- Closes one end of a conveyor's idler roller and carries its bearing.
- Datum: the end face of the roller tube; outward is positive.
- Tube: 50 mm outside, bored 47 mm for 13 mm inward. The cap is to be a permanent fit.
- Bearing 6001 (12 x 28 x 8 mm), from 1 to 9 mm. The shaft stands still and the outer ring turns. A 16 mm shaft shoulder lies behind the bearing.
- The belt has a guide rib under its edge, 3 mm high and 6 mm wide, from 3 to 9 mm. The cap must keep the belt from wandering inward over it.
- A fixed side plate stands at 16 mm. On its inner face, round the shaft, lies the fork of a steel strip, 2 mm thick, from 14 to 16 mm.
- Load: 530 N of belt tension, at up to 380 rpm.
- 3,000 a year.

Two diameters must run true to each other, the spigot and the bearing seat, so the cap is turned from aluminium bar with both cut in one chucking.

The spigot is 12 mm long and 0.06 mm over the tube's bore, for a press fit. A 50 mm rim, 2 mm thick, stops against the tube and continues its surface. The belt's rib runs 1 mm outside this rim and bears on it if the belt drifts. Beyond it the cap drops to 42 mm, which leaves 1 mm under the rib.

I put the bearing out there, beneath the rib, so the shaft has only a short span to the side plate. It goes in from the inside, against a lip with a 20 mm opening, and the shaft's shoulder keeps it there. Because the outer ring turns under a steady load, its seat is slightly tight, 27.984 mm. The cap ends at 12 mm, 2 mm short of the strip's fork and 4 mm short of the plate.

CAD program (CadQuery, mm):

```python
"""Roller cap. Holds a 6001 bearing; the belt's guide runs against its collar."""

import cadquery as cq

ROLLER_D = 50
ROLLER_L = 404
CAP_SEAT = 47
CAP_IN = 12
CAP_OUT = 12
GUIDE_H = 3
BEARING_AT = 203
BEARING_D, BEARING_W = 28, 8  # 6001

CAP_BEARING, BEARING_SEAT = BEARING_AT + BEARING_W - ROLLER_L / 2, BEARING_D - 0.016  # N7, for the ring that turns
CAP_OUTSIDE = [
    (CAP_SEAT / 2 - 0.5, -CAP_IN),
    (CAP_SEAT / 2 + 0.03, 1 - CAP_IN),
    (CAP_SEAT / 2 + 0.03, 0),
    (ROLLER_D / 2, 0),
    (ROLLER_D / 2, 2),
    (ROLLER_D / 2 - GUIDE_H - 1, 2),
    (ROLLER_D / 2 - GUIDE_H - 1, CAP_OUT),
]
CAP_INSIDE = [
    (10, CAP_OUT),
    (10, CAP_BEARING),
    (BEARING_SEAT / 2, CAP_BEARING),
    (BEARING_SEAT / 2, 0.5),
    (BEARING_D / 2 + 0.5, 0),
    (18, -2),
    (18, -CAP_IN),
]

result = (
    cq.Workplane("XZ")
    .polyline(CAP_OUTSIDE + CAP_INSIDE)
    .close()
    .revolve(360, (0, 0, 0), (0, 1, 0))
)
```
